Each front wheel of a wheeled treatment chair runs between two cheeks. The outer one exists; design the inner one, 300 a year. It stands on a steel base plate 12 mm thick. Measured from the plate's top front edge, the wheel's axis lies 42 mm ahead and 0.5 mm above. The wheel is 75 mm across and runs on a sleeve, and the cheeks' inner faces stand 34 mm apart. An M10 axle screw comes through a clear hole in the outer cheek and must be held by this part. The wheel carries up to 1.9 kN, shared by both cheeks. Nothing may hang more than 17 mm below the plate's top.

The lug is a short cantilever that also has to act as the axle's nut. I cut it by laser from 10 mm S235 plate, which welds to the base and is thick enough to tap M10 right through, so no loose nut sits behind the wheel.

It is stepped. A 50 mm foot lies on the plate, and the nose drops in front of the plate's edge down to its underside. The step locates the lug lengthwise and gives a second weld line on the edge.

Half the wheel load, 0.95 kN at 42 mm, is 40 N m. The foot alone is 17 mm high, which gives 83 MPa even if the weld on the edge carries nothing. The nose is 29 mm high and ends 17 mm ahead of the axle, well inside the wheel's outline.

The model, in build123d:

```python
"""Fork lug, drawn in side view: X runs forward, Y up from the floor, and the thickness along Z.

The base plate's top front edge lies at (425, 37).
"""

import math
from collections import namedtuple
from build123d import *

Ear = namedtuple("Ear", "x y r")
RAIL_PLATE = 10
DECK_Z = 37
FRONT_WHEEL = (467, 248)
FRONT_WHEEL_D = 75
FORK_LUG = [(425, 25), (484, 25, 6), (484, 54, 10), (375, 54, 6), (375, DECK_Z), (425, DECK_Z)]


def outline(corners):
    rings = [(Vector(c[0], c[1]), c.r if isinstance(c, Ear) else 0) for c in corners]
    lines = []
    for (a, ra), (b, rb) in zip(rings, rings[1:] + rings[:1]):
        out = (b - a).normalized().rotate(Axis.Z, -math.degrees(math.acos((ra - rb) / (b - a).length)))
        lines.append((a + out * ra, b + out * rb))
    with BuildSketch() as sketch:
        with BuildLine():
            for (start, end), (following, _) in zip(lines, lines[1:] + lines[:1]):
                Line(start, end)
                if (following - end).length > 1e-6:
                    TangentArc(end, following, tangent=end - start)
        make_face()
        for corner in corners:
            if len(corner) == 3 and not isinstance(corner, Ear):
                fillet(sketch.vertices().sort_by_distance((*corner[:2], 0))[0], corner[2])
    return sketch.sketch if sketch.face().normal_at().Z > 0 else Sketch([-sketch.face()])


def through(d, *points):
    with Locations(*points):
        Hole(d / 2)


with BuildPart() as lug:
    extrude(outline(FORK_LUG), RAIL_PLATE)
    through(10, (FRONT_WHEEL[0], FRONT_WHEEL_D / 2))

result = lug.part
```
